- A double-acting piston that also turns a pinion. It slides in an Ø18 bore, ±13.3 mm from the middle.
- Pinion: module 0.8, 20 teeth, 20°, face 8, its axis 15 mm from the bore's and crossing at mid-stroke. It enters through a window that ends 9.2 mm either side of that point.
- Air to 1.0 MPa on either end, 254 N. At one end of the stroke 509 N passes into a stop pad.
- Each end carries a cup seal 18 × 12 × 2.4 that must not reach the window, a retainer of 10.1 bore, a push-on ring for a 10 mm shaft, and a split guide ring 2.8 wide and 15.6 inside.
- Two Ø6 × 3 magnets face away from the pinion.
- Assembly needs a way to hold its angle.
- Room: 46.5 mm from the pinion's axis to the bore's end.
- 12,000 a year, in damp air.

Teeth that must be hard and a body in damp air point to 420 stainless. The piston is turned from bar, the flats and pockets are milled, the teeth cut and induction hardened, and the outside ground to Ø17.6.

The seals decide the length. Their seats start 25.5 mm from the middle, so at full stroke they are still 12.2 mm from the pinion's axis, 3 mm outside the window. With the retainer and ring behind them the piston ends at 31.8, which reaches 45.1 and leaves 1.4 mm to the bore's end.

The teeth sit in a flat 7.8 mm off the axis, where the bar is 8.1 wide, matching the pinion's face. Fifteen gaps reach 17.6 mm each way, enough for 13.3 of travel and the mesh.

The magnets lie in Ø6.2 pockets in the back, just below the surface. A flat on each Ø10 stub lets a jig hold the teeth square to the pinion.

CAD program (CadQuery, mm):

```python
"""Rack piston. Along x, with its teeth toward -y."""

import math
import cadquery as cq

BORE_Y = 15
EDGE, LEAD = 0.3, 0.5  # broken edges and lead-ins
MODULE, TEETH, PRESSURE_ANGLE, BACKLASH = 0.8, 20, 20, 0.04
PITCH_R = MODULE * TEETH / 2
ADDENDUM, DEDENDUM = MODULE, 1.25 * MODULE
TOOTH_PITCH = math.pi * MODULE
PISTON_D, PISTON_END = 17.6, 31.8  # at full stroke the piston stops 1.4 short of the bore's end
STUB_FLAT_AT, STUB_FLAT_Y = 29, 4.4  # a flat on the back of each stub clocks the teeth for meshing
RACK_GAPS, RACK_END = 15, 20.5  # the pinion runs clear even if the piston travels on to the bore's end
WEAR_AT, WEAR_GROOVE_W, WEAR_GROOVE_D = 21.5, 3, 15.6
SEAL_AT, SEAL_SEAT_D, STUB_AT, STUB_D = 25.5, 12, 28.5, 10
MAGNET_POCKET_D = 6.2
MAGNET_FLOOR = 5.2
MAGNET_X = 4  # a pair, north out and south out, lays 4.5 mT along the position switches, 16 mm from the bore's axis
RACK_PITCH_Y = PITCH_R - BORE_Y
SIDES = (1, -1)


def pair(x, y):
    return [(side * x, y) for side in SIDES]


r = PISTON_D / 2
end = [(WEAR_AT, r), (WEAR_AT, WEAR_GROOVE_D / 2), (WEAR_AT + WEAR_GROOVE_W, WEAR_GROOVE_D / 2), (WEAR_AT + WEAR_GROOVE_W, r),
       (SEAL_AT - EDGE, r), (SEAL_AT, r - EDGE), (SEAL_AT, SEAL_SEAT_D / 2), (STUB_AT - LEAD, SEAL_SEAT_D / 2), (STUB_AT, SEAL_SEAT_D / 2 - EDGE),
       (STUB_AT, STUB_D / 2), (PISTON_END - EDGE, STUB_D / 2), (PISTON_END, STUB_D / 2 - EDGE), (PISTON_END, 0)]
slope = math.tan(math.radians(PRESSURE_ANGLE))
piston = (
    cq.Workplane("XY")
    .polyline([(-x, y) for x, y in reversed(end)] + end)
    .close()
    .revolve(360, (0, 0, 0), (1, 0, 0))
)

# The flat that forms the tips, and the gaps between the teeth
tip_y = RACK_PITCH_Y - ADDENDUM
root_y = RACK_PITCH_Y + DEDENDUM
tip_half = (TOOTH_PITCH / 2 + BACKLASH) / 2 + ADDENDUM * slope
root_half = tip_half - (ADDENDUM + DEDENDUM) * slope
rack = [(-RACK_END, tip_y - r), (-RACK_END, tip_y)]
for i in range(RACK_GAPS):
    x = (i - (RACK_GAPS - 1) / 2) * TOOTH_PITCH
    rack += [(x - tip_half, tip_y), (x - root_half, root_y), (x + root_half, root_y), (x + tip_half, tip_y)]
rack += [(RACK_END, tip_y), (RACK_END, tip_y - r)]
piston = piston.cut(cq.Workplane("XY").polyline(rack).close().extrude(r, both=True))

# Clocking flats on the stubs, and magnet pockets
flats = (
    cq.Workplane("XY")
    .pushPoints(pair((STUB_FLAT_AT + PISTON_END) / 2, STUB_FLAT_Y))
    .box(PISTON_END - STUB_FLAT_AT, r, STUB_D, centered=(True, False, True))
)
pockets = (
    cq.Workplane("ZX")
    .workplane(offset=MAGNET_FLOOR)
    .pushPoints([(0, side * MAGNET_X) for side in SIDES])
    .circle(MAGNET_POCKET_D / 2)
    .extrude(r)
)
result = piston.cut(flats).cut(pockets)
```
